A tool box is carried by two folding handles whose grips are held together in one hand. Design the grip; we need 80,000 a year.

Take the middle of the grip as datum. At each end a leg brings in a tail: a half-round channel of 1.2 mm steel, 13.8 mm across, open side up, running from 191 mm to 166 mm from the middle. The legs turn on pivots 218.6 mm from the middle. The joint must be permanent and must not rattle.

In the worst snatch each leg pulls with 147 N, square to the grip, against a hand about 90 mm wide in the middle. No lasting bend is allowed. Both grips together should measure no more than 40 mm across, for a gloved hand. The finished handle is powder-coated and lives in damp vans. The box is a low-price article.

The tails ask for a 14 mm bore, and the hand for a round bar: that is a stock tube, 16 x 1 mm in mild steel S235. Two side by side measure 32 mm.

The bending moment in the middle is 147 N x (218.6 − 22.5) mm = 28.8 Nm. With a section modulus of 166 mm³ that gives 174 MPa, below the yield of 235 MPa, so a thicker wall would only add weight and cost.

The tube is cut to 382 mm, so each tail lies 25 mm deep inside. A spot weld fixes it. For that an 8 mm hole is pierced on top, 13 mm from each end, over the middle of the tail: a 6 mm pin electrode passes through it into the open channel and presses the tail onto the bottom of the bore. The holes lie far from the hand and from the highest bending.

Outer end edges are chamfered 0.3 mm. There is no bend and no end cap.

CAD program (FreeCAD, mm):

```python
"""Grip."""

import FreeCAD as App
import Part
from FreeCAD import Vector

GRIP_D = 16
GRIP_L = 382
GRIP_WALL, GRIP_CHAMFER = 1, 0.3
WELD_HOLE, WELD_AT = 8, 13  # on top, near each end: a 6 mm pin electrode reaches the tail through it
BORE_R = GRIP_D / 2 - GRIP_WALL

end, along = Vector(GRIP_L / 2, 0, 0), Vector(-1, 0, 0)
grip = Part.makeCylinder(GRIP_D / 2, GRIP_L, end, along)
rims = [e for e in grip.Edges if isinstance(e.Curve, Part.Circle)]
grip = grip.makeChamfer(GRIP_CHAMFER, rims)
grip = grip.cut(Part.makeCylinder(BORE_R, GRIP_L, end, along))

for x in (-GRIP_L / 2 + WELD_AT, GRIP_L / 2 - WELD_AT):
    grip = grip.cut(Part.makeCylinder(WELD_HOLE / 2, GRIP_D, Vector(x, 0, 0)))

result = grip
Part.show(result)
```
